This piece carries the cartridge at the front of a record player's tonearm and gives the user something to lift it by. The datum is the centre of the arm tube's front end. The tube is 6.35 mm thick, its last 15 mm are free to be gripped, and four thin leads come out of it. The stylus must stand 37.5 mm ahead, 13 mm to the right and 9.5 mm below, with the cartridge's axis turned 30 degrees to the right. The cartridge weighs 3 g. Its body is 16 mm long and 9 mm wide, centred 1 mm behind the stylus, and reaches from 7.5 mm below the tube's axis to 2.4 mm above. Its one 2.2 mm screw goes up through a tab 13.5 mm behind the stylus, whose top is 2 mm below the axis. A held arm loads the head with 0.5 N. The user's finger comes from the left. We need 100,000 a year.

Low mass and a set angle matter most, so the crank is moulded in and its 30 degrees cannot be put wrong. The round socket still lets the head turn about the tube, so a jig must hold it level until the glue has set. ABS at this volume gives a thin, neat shell that glues well to the tube.

The shell is open below, with 1.2 mm walls, and 9.6 mm high. Its cranked part is 12 mm wide, which leaves about 0.2 to 0.3 mm on each side of the cartridge. The inside top stands 3.6 mm above the tube's axis, 1.2 mm over most of the cartridge.

A round socket, 15 mm long and 6.39 mm wide at its inner end, takes the tube. A narrower passage behind it stops the tube and lets the leads through. A slide forms both.

A 4.8 mm boss comes down to 2 mm below the axis, where the cartridge's tab lies, and has a 1.7 mm hole for the screw. On the left a bent finger lift, 6 mm wide, reaches 16 mm from the tube's axis. Four shallow grooves mark the top.

The model, in OpenSCAD:

```openscad
/*
Headshell.

The origin lies on the tube's axis, 196 mm behind the tube's front end. Ahead is -y, left is +x and up is +z.
*/

$fn = 96;

DRAFT = 0.6;
SLOPE = tan(DRAFT);
SMALL_PILOT = 1.7;
TUBE_D = 6.35;
TUBE_Y = [-196, -33];
SOCKET = 15;
HEAD_WALL = 1.2;
SOCKET_R = (TUBE_D + 0.04) / 2;
HEAD_Y = -202;
HEAD_H = 4.8;
CRANK_Y = -211;
OFFSET = 30;
FINGER = [
    [5, -HEAD_H], [6, -HEAD_H], [8.5, 0.6], [14.5, 0.6], [16, 0.1],
    [16, 1.6], [14.5, 2.1], [7.5, 2.1], [5, -1]
];
FINGER_Y = -219;
FINGER_W = 6;
CARTRIDGE_SCREW = 12.5;
EPS = 0.01;

mouth = TUBE_Y[0] + SOCKET;
post_h = HEAD_H - 1 + 2;

// Turn a body drawn along +x into the cranked direction of the head.
module crank() {
    translate([0, CRANK_Y, 0]) rotate([0, 0, -90 - OFFSET]) children();
}

// A tapered block, w by length at z = 0, carried on below by the same taper.
module frustum(w, length, h, taper, below = 0) {
    t = tan(taper);
    base = [w + 2 * below * t, length + 2 * below * t];
    top = [w - 2 * h * t, length - 2 * h * t];
    translate([0, 0, -below])
        linear_extrude(height = h + below, scale = [top[0] / base[0], top[1] / base[1]])
            square(base, center = true);
}

// A drafted block, widest at z0.
module block(w, length, z0, z1, x, y, below = 0) {
    translate([x, y, z0]) frustum(w, length, z1 - z0, 1, below);
}

// The headshell's outer form or its room.
module head_form(inset, below = 0) {
    crank() difference() {
        block(38.3 - 2 * inset, 12 - 2 * inset, -HEAD_H, HEAD_H - inset, 19.85, 0, below);
        // slope
        rotate([90, 0, 0])
            linear_extrude(height = 14, center = true)
                polygon([
                    [30, HEAD_H - inset],
                    [40, HEAD_H - 2.5 - inset],
                    [40, HEAD_H],
                    [30, HEAD_H + 1]
                ]);
    }
    // neck
    block(11 - 2 * inset, 26 - 2 * inset, -HEAD_H, HEAD_H - inset, 0, HEAD_Y - 13, below);
}

module collar() {
    rotate([-90, 0, 0])
        rotate_extrude()
            polygon([[0, HEAD_Y - 1], [4.55, HEAD_Y - 1], [4.3, mouth], [0, mouth]]);
}

module finger() {
    translate([0, FINGER_Y, 0])
        rotate([90, 0, 0])
            linear_extrude(height = FINGER_W, center = true)
                polygon(FINGER);
}

module socket() {
    rotate([-90, 0, 0])
        rotate_extrude()
            polygon([
                [0, HEAD_Y - 2],
                [2.5, HEAD_Y - 2],
                [2.7, TUBE_Y[0]],
                [SOCKET_R, TUBE_Y[0]],
                [SOCKET_R + (SOCKET + EPS) * SLOPE, mouth + EPS],
                [0, mouth + EPS]
            ]);
}

module grooves() {
    for (k = [0:3])
        translate([2.6, HEAD_Y - 5 - 4.5 * k, HEAD_H])
            mirror([0, 0, 1])
                frustum(3, 1.4, 0.3, 10, EPS);
}

module post() {
    translate([CARTRIDGE_SCREW, 0, HEAD_H - 1 - post_h])
        cylinder(h = post_h, r1 = 2.4 - post_h * SLOPE, r2 = 2.4);
}

module pilot() {
    translate([CARTRIDGE_SCREW, 0, -2 - EPS])
        cylinder(h = post_h + EPS, d = SMALL_PILOT);
}

difference() {
    union() {
        difference() {
            union() {
                head_form(0);
                collar();
                finger();
                crank() block(5, 12.7, -HEAD_H, HEAD_H, 14, 0);
            }
            head_form(HEAD_WALL, EPS);
            socket();
            grooves();
        }
        crank() post();
    }
    crank() pilot();
}
```
